One part joins a small motor to its gearbox and holds the gear pins. Datum: the motor's axis and flat front face, with X towards the output shaft.

- Motor: nose 7.0 mm across, with a 0.3 mm radius at its foot; two M3 threads on 17 mm, at 90° and 270°. Its 7.0 mm pinion must pass through.
- Housing: 35.7 mm bore, 2.2 mm deep, to be centred.
- Gear pins: 3 mm, at X −7.09, Y 5.95 and X −5.24, Y −4.39; 16 N sideways on the second, 12 mm from the datum.
- Output's rear bush: 5.02 mm seat at X 7; 16 N sideways, 8.8 mm from the datum.
- Pillars: three on 31 mm, at 60°, 180° and 300°, with 2.34 mm knurled tails, riveted flush behind.
- A gear turns 4.8 mm from the datum, above a screw head 2.4 mm high.
- Indoors, 0 to 50 °C.
- 200,000 a year.

Everything here is a hole in a flat disc, so I stamp it from DC01 strip, finish the rim and seats afterwards, and zinc-plate it.

It is 2 mm thick. With the 2.4 mm screw heads that makes 4.4 mm, which leaves 0.4 mm under the gear. The second gear pin loads its seat most: 16 N × 11 mm = 176 N mm about the middle of the plate, or 6 × 176 / (3 × 2²) = 88 MPa at the seat's edges, which mild steel carries.

The rim is 35.65 mm and centres the housing with 0.05 mm of play. The bush hole is 5.00 mm and the pin holes 2.98 mm, each a 0.02 mm press fit.

The middle hole is 7.1 mm, so it centres on the motor's nose and lets the pinion through. A 0.3 mm chamfer behind clears the radius at the nose's foot. That leaves 0.65 mm to the bush hole, the narrowest web. The pillar holes are countersunk behind, so the riveted tails lie flush against the motor.

The model, in build123d:

```python
"""Base plate."""

from math import acos, atan2, degrees
from build123d import *

PRESS = 0.02
MOUNT_PCD = 31
OFFSET = 7
PILLAR_ANGLES = range(60, 360, 120)
REGISTER_D = 35.7
REGISTER_PLAY = 0.05
BASE_D = REGISTER_D - REGISTER_PLAY
BASE_T = 2
RIVET_D = 2.3
RIVET_HEAD = 3.3
PIN_D = 3
MOTOR_SCREW_HOLE = 3.4
MOTOR_PCD = 17
MODULE = 0.5
PINIONS, WHEELS = (12, 18, 16), (25, 24, 36)
FIRST_ANGLE = 140
NOSE_R = 0.3
NOSE_SEAT = 7.1
BEARING_D = 5
UP = (Align.CENTER, Align.CENTER, Align.MIN)


def polar(radius, angle):
    return Vector(radius, 0).rotate(Axis.Z, angle)


def heading(vector):
    return degrees(atan2(vector.Y, vector.X))


CENTRES = [MODULE * (pinion + wheel) / 2 for pinion, wheel in zip(PINIONS, WHEELS)]
OUTPUT, FIRST = Vector(OFFSET, 0), polar(CENTRES[0], FIRST_ANGLE)
SPAN = FIRST - OUTPUT
SPREAD = degrees(acos((SPAN.length**2 + CENTRES[2] ** 2 - CENTRES[1] ** 2) / (2 * SPAN.length * CENTRES[2])))
SECOND = OUTPUT + polar(CENTRES[2], heading(SPAN) + SPREAD)
PILLARS = [polar(MOUNT_PCD / 2, angle) for angle in PILLAR_ANGLES]
MOTOR_SCREWS = [polar(MOTOR_PCD / 2, angle) for angle in (90, 270)]

with BuildPart() as plate:
    Cylinder(BASE_D / 2, BASE_T, align=UP)
    with Locations(OUTPUT):
        Hole(BEARING_D / 2)
    with Locations(FIRST, SECOND):
        Hole((PIN_D - PRESS) / 2)
    with Locations(*MOTOR_SCREWS):
        Hole(MOTOR_SCREW_HOLE / 2)
    with Locations(Rot(180, 0, 0)):
        CounterSinkHole(NOSE_SEAT / 2, NOSE_SEAT / 2 + NOSE_R, BASE_T, 90)
    with Locations(*[Location(place, (180, 0, 0)) for place in PILLARS]):
        CounterSinkHole(RIVET_D / 2, RIVET_HEAD / 2, BASE_T, 90)

result = plate.part
```
